Owners take off the guard under a robot's roller by pinching two catches together with finger and thumb; this part is one of them, 600,000 a year. Distances run outward from the guard's middle, heights up from the floor. The guard has a slot 5.2 mm wide whose outer end is at 55.5, and beyond it a roof plate between heights 9 and 10.5 to run on. The frame above has a flange between heights 12 and 14, with a window from 48 to 55.7 whose outer edge must be gripped. A coil spring, 3 mm in bore, stands on a seat at 29 and is 12 mm long when shut; it pushes outward with 1 N, and with 3 N when pinched. A snagged cord may pull the guard down with 10 N. The guard must also snap shut when pressed on, among dust and hair.

Sliding and snapping thousands of times without grease calls for acetal. The whole part is one profile, 4.8 mm thick, so it moulds flat in a two-plate tool with no slides.

A thumb piece 4.5 mm wide reaches down to 3 mm above the floor. Two lips straddle the guard's roof plate with 0.1 mm above and below, and guide the slider. They are 5.5 mm long, so 2.5 mm still grips after the full 3 mm of travel.

At the top a hook reaches 2.3 mm over the flange. The 3 mm travel therefore frees it with 0.7 mm to spare, and the window's inner edge stops it there. The hook's top is a ramp, which pushes the slider aside when the guard is pressed on. At its root the hook is 4 mm deep, so 10 N stresses it by only about 1 MPa. A tail with a 2.6 mm spigot centres the spring.

CAD program (build123d, mm):

```python
"""Guard slider. Pinched toward its fellow, it frees the guard; the ramp on its hook lets the guard be pressed shut."""

import math
from build123d import *

WALL, DRAFT = 2.0, 0.6


def disc(d, at=(0, 0)):
    return lambda grow=0: Wire([Edge.make_circle(d / 2 + grow, Plane(origin=(at[0], at[1], 0), x_dir=(0.8, 0.6, 0), z_dir=(0, 0, 1)))])


def poly(corners, r=0):
    """Corners (x, y) or (x, y, radius)."""
    def wire(grow=0):
        ps, rs = [Vector(c[0], c[1]) for c in corners], [c[2] if len(c) > 2 else r for c in corners]
        if sum(a.cross(b).Z for a, b in zip(ps, ps[1:] + ps[:1])) < 0:
            ps, rs = ps[::-1], rs[::-1]
        bends = []
        for a, p, b, radius in zip(ps[-1:] + ps[:-1], ps, ps[1:] + ps[:1], rs):
            u, v = (p - a).normalized(), (b - p).normalized()
            turn = math.atan2(u.cross(v).Z, u.dot(v))
            out = Vector(u.Y + v.Y, -u.X - v.X).normalized()
            p = p + out * (grow / math.cos(turn / 2))
            radius = max(radius + math.copysign(1, turn) * grow, 0.2) if radius else 0
            run, sag = radius * abs(math.tan(turn / 2)), radius * (1 / math.cos(turn / 2) - 1)
            bends.append((p - u * run, p - out * math.copysign(sag, turn), p + v * run, radius))
        edges = []
        for (a, m, b, radius), following in zip(bends, bends[1:] + bends[:1]):
            edges += [Edge.make_three_point_arc(a, m, b)] if radius else []
            edges += [Edge.make_line(b, following[0])] if (b - following[0]).length > 1e-5 else []
        return Wire(edges)
    return wire


def rect(x0, x1, y0, y1, r=0):
    return poly([(x0, y0), (x1, y0), (x1, y1), (x0, y1)], r)


END = Plane.YZ                                                      # sketch y, z; heights run along +x


def stepped(outline, *levels, on=Plane.XY):
    """A ruled solid through the outline at (height, grow)."""
    return Solid.make_loft([outline(grow).moved(on.location * Pos(0, 0, z)) for z, grow in levels], ruled=True)


def prism(outline, z0, z1, draft=0.0, grow=0.0, on=Plane.XY):
    """The outline extruded from z0 to z1, narrowing by the draft."""
    if draft:
        return stepped(outline, (z0, grow), (z1, grow - lean(z1 - z0, draft)), on=on)
    return Solid.extrude(Face(outline(grow)).moved(on.location * Pos(0, 0, z0)), on.z_dir * (z1 - z0))


def lean(height, draft=DRAFT):
    return abs(height) * math.tan(math.radians(draft))


def many(outlines):
    return [outlines] if callable(outlines) else list(outlines)


def pad(outlines, z0, z1, draft=DRAFT, grow=0.0, on=Plane.XY):
    """Extrusion feature; low walls need no draft."""
    add([prism(o, z0, z1, draft * (abs(z1 - z0) > 2.9), grow, on) for o in many(outlines)])


def pocket(outlines, z0, z1, draft=DRAFT, grow=0.0, on=Plane.XY):
    """Cut feature, from its mouth at z0 to its floor at z1."""
    add([prism(o, z0, z1, draft * (abs(z1 - z0) > 2.9), grow, on) for o in many(outlines)], mode=Mode.SUBTRACT)


def pipe(a, b, d):
    return prism(disc(d), 0, math.dist(a, b), on=Plane(origin=a, z_dir=Vector(b) - Vector(a)))


FRAME_BOTTOM = 12
HOOK = FRAME_BOTTOM + WALL + 0.1
SLIDER_WIDTH = 4.8
SLIDER_TRAVEL = 3
SLIDER_AXIS = 7.5
SLIDER_TAIL = 41
THUMB = (51, 55.5)
SLIDER_ROOF = (9, 10.5)

(back, face), (low, high), half = THUMB, SLIDER_ROOF, SLIDER_WIDTH / 2
lip, tail = face + SLIDER_TRAVEL + 2.5, SLIDER_AXIS - 1.9
side = poly([(SLIDER_TAIL, tail), (back, tail), (back, 3, 1), (face, 3, 1), (face, low - 1.7), (lip, low - 1.7), (lip, low - 0.1), (face, low - 0.1), (face, high + 0.1), (lip, high + 0.1),
             (lip, FRAME_BOTTOM - 0.1), (face, FRAME_BOTTOM - 0.1), (face, HOOK), (face + 2.5, HOOK), (face + 2.5, HOOK + 0.7), (face, HOOK + 4), (back, HOOK + 4), (back, tail + 3.8), (SLIDER_TAIL, tail + 3.8)])
with BuildPart() as slider:
    pad(side, -half, half, 0, on=END)
    for way in (-1, 1):
        pocket(rect(back + 1.3, face - 1.3, 4.5, HOOK + 2.5, 0.5), way * half, way * 0.8, on=END)
    add(pipe((0, SLIDER_TAIL, SLIDER_AXIS), (0, SLIDER_TAIL - 2, SLIDER_AXIS), 2.6))                      # the spring's spigot

result = slider.part
```
